Background: each air line of a tool changer closes with a sprung 4.5 mm ball that rises against an O-ring. This part lies under the O-ring. Depths are from the mating face.

1. It drops into a 6.0 mm bore and rests on a shoulder at 4.77 mm, where the bore narrows to 5.1 mm.
2. The O-ring is 3 × 1.5 mm, with its middle at 2.9 mm. A flat ring closes the space above it at 2.3 mm.
3. The O-ring must stay in place when the ball is pushed away and air flows.
4. The ball seals with its centre at 4.7 mm. At 8 bar it must not be driven on through the O-ring.
5. The air is clean and dry.
6. Make 9,000 a year.

The part has two jobs: to hold the O-ring in its groove and to stop the ball. I turn it from C360 brass, which cuts cleanly at this size and does not rust.

Its top slopes up 20° toward the middle, from 0.96 mm high at the rim to 1.3 mm at a 4.1 mm lip. With the flat ring above, this makes a half-dovetail groove. The lip lies inside the O-ring's 4.5 mm centre line, so the ring cannot slip inward past it.

The 4.1 mm lip is also too small for the 4.5 mm ball. Below it the bore opens as a cone, 25° to the axis. The ball meets the cone's upper end about 0.1 mm after it has sealed, so any further push goes into the collar. The collar is loose, and only the O-ring above holds it down on its shoulder. The groove squeezes the 1.5 mm cord to 1.2 mm, which takes roughly 13 N with rubber of 70 Shore A. Against that, the air pushes up on the ball and on the collar itself: at most 8 bar on the whole 6.0 mm bore, which is 23 N, and the ball's spring adds less than 2 N. So the collar can lift, but only by about 0.1 mm: with the cord squeezed to roughly 1.1 mm, the O-ring pushes back as hard. The ball rises with the collar and stays behind its lip. If the rubber slackens with age, the collar may lift a little more, but neither it nor the ball can pass the flat ring's 3.9 mm bore. A 0.2 mm straight land keeps the lip from being a knife edge. The outside is 5.95 mm, so it drops in freely.

The part in FreeCAD (millimetres):

```python
"""Valve collar. The rear wall of the O-ring's groove: it rises to a lip that keeps the ring in while the ball is away. Its underside is z = 0."""

from math import radians, tan

import FreeCAD as App
import Part
from FreeCAD import Vector

COLLAR_D = 5.95
COLLAR_H = 1.3
COLLAR_BORE = 4.1  # at its lip, inside the O-ring's centre line
COLLAR_LAND = 0.2
COLLAR_SLOPE = 20  # of the dovetail
COLLAR_CONE = 25  # stops the ball under pressure, 0.1 after it has shut
COLLAR_RIM_H = COLLAR_H - (COLLAR_D - COLLAR_BORE) / 2 * tan(radians(COLLAR_SLOPE))
COLLAR_MOUTH_D = COLLAR_BORE + 2 * (COLLAR_H - COLLAR_LAND) * tan(radians(COLLAR_CONE))


def turned(outline):
    """A solid of revolution about Z from (radius, z) corners."""
    points = [Vector(r, 0, z) for r, z in outline]
    section = Part.Face(Part.makePolygon(points + points[:1]))
    return section.revolve(Vector(0, 0, 0), Vector(0, 0, 1), 360)


rim, lip = COLLAR_D / 2, COLLAR_BORE / 2
collar = turned([(COLLAR_MOUTH_D / 2, 0), (rim, 0), (rim, COLLAR_RIM_H), (lip, COLLAR_H), (lip, COLLAR_H - COLLAR_LAND)])

result = collar
Part.show(result)
```
